Job: clamp the welded end of a flexible copper shunt up against a copper terminal block, from below, on a spot welding gun.

The shunt's end is 60 × 30 mm and 12 mm thick, with two 9 mm holes 20 mm apart on its long centre line. Two M8 screws come down through the block and the shunt, and reach 10 mm below it. Each is tightened to 21 N m, with a spring washer under its head. The joint carries 3.5 kA r.m.s. and warms and cools with every weld, so pressure must be even over the whole end.

There is no room to hold loose nuts with a spanner. The shunt's moving end passes 67 mm below this one. Damp air. 300 pieces a year.

One plate with two threads replaces loose nuts and needs no second spanner. It covers the shunt's end exactly, 60 × 30 mm, so that the soft foil pack is pressed over its full face and not only round the holes.

At 21 N m an M8 screw pulls about 21 / (0.2 × 0.008) = 13 kN. Two of them put about 16 MPa on the copper. Threads in copper would wear with repeated tightening, so the plate is C45 steel.

It is 10 mm thick, which gives 1.25 diameters of thread and lets the screws end flush. It is also stiff enough to spread the pull between and beyond the screws. The plate is milled from bar, with 2 mm corners, then tumbled and zinc plated against damp.

The part in build123d (millimetres):

```python
"""Nut plate."""

from dataclasses import dataclass
from build123d import *

PZ = (0, 0, 1)
NZ = (0, 0, -1)
SIDES = (-1, 1)  # near, far


def oblong(x0, x1, y0, y1, r=0):
    return [(x0, y0, r), (x1, y0, r), (x1, y1, r), (x0, y1, r)]


PITCH = {3: 0.5, 4: 0.7, 5: 0.8, 6: 1, 8: 1.25, 10: 1.5, 12: 1.75}
LEAD_IN = 0.5
SHUNT_Y = 30
PAD_L = 30
PAD_SCREW = 10
NUT_PLATE_T = 10


@dataclass
class Holes:
    """A set of like holes: their mouths, the way into the metal, and their form."""
    kind: str
    at: list
    way: tuple
    d: float
    depth: float
    blind: bool = False
    pitch: float = 0
    seat: tuple = ()  # counterbore: diameter, depth
    sink: float = 0  # countersink: diameter
    floor: float = 0  # depth of a flat floor under a thread
    zone: float = 0  # position tolerance: the zone's diameter

    @property
    def pilot(self):
        """The drill that comes before the tap or reamer."""
        if self.kind == "tapped":
            size = self.d - self.pitch
            return round(size + 0.001, 1) if size < 13 else round(size * 2) / 2
        return round(self.d - 0.2, 1) if self.kind == "reamed" else self.d

    @property
    def drilled_to(self):
        extra = {"tapped": 3 * self.pitch, "reamed": 0.5}.get(self.kind, 0)
        return self.floor or self.depth + extra * self.blind

    def section(self):
        r, core, end = self.d / 2, self.pilot / 2, self.drilled_to
        if self.seat:
            mouth = [(self.seat[0] / 2, 0), (self.seat[0] / 2, self.seat[1]), (r, self.seat[1])]
        elif self.sink or self.kind in ("reamed", "bored"):
            rim = self.sink / 2 or r + LEAD_IN
            mouth = [(rim, 0), (r, rim - r)]
        else:
            mouth = [(r, 0)]
        below = [(core, self.depth), (core, end)] if end > self.depth else []
        pointed = self.blind and not self.floor and self.kind not in ("flat", "bored")
        return [(0, 0), *mouth, (r, self.depth), *below, (0, end + 0.3 * 2 * core * pointed)]


def tapped(at, way, d, depth, pitch=0, **more):
    return Holes("tapped", at, way, d, depth, pitch=pitch or PITCH[d], **more)


def drill(holes):
    """Cuts a table of holes in the part being built."""
    for h in holes:
        cutter = Solid.revolve(Face(Wire.make_polygon([(r, 0, z) for r, z in h.section()])), 360, Axis.Z)
        with Locations(*[Plane(p, z_dir=h.way) for p in h.at]):
            add(cutter, mode=Mode.SUBTRACT)


def outline(corners, plane=Plane.XY):
    """A sketch through corners (x, y) or (x, y, radius)."""
    with BuildSketch() as sketch:
        Polygon(*[c[:2] for c in corners], align=None)
        for x, y, *radius in corners:
            if radius and radius[0]:
                fillet(sketch.vertices().sort_by_distance((x, y, 0))[0], radius[0])
    return plane * sketch.sketch


def raise_outline(corners, z0, z1, mode=Mode.ADD):
    extrude(outline(corners, Plane.XY.offset(z0)), z1 - z0, dir=PZ, mode=mode)


def pad_holes(kind, thickness, d, **more):
    return [kind([(0, s * PAD_SCREW, thickness) for s in SIDES], NZ, d, thickness, **more)]


PAD_OUTLINE = oblong(-PAD_L / 2, PAD_L / 2, -SHUNT_Y, SHUNT_Y, 2)
NUT_PLATE_HOLES = pad_holes(tapped, NUT_PLATE_T, 8)
holes = NUT_PLATE_HOLES
corners = PAD_OUTLINE
thickness = NUT_PLATE_T
holes = holes

with BuildPart() as part:
    raise_outline(corners, 0, thickness)
    drill(holes)

result = part.part
```
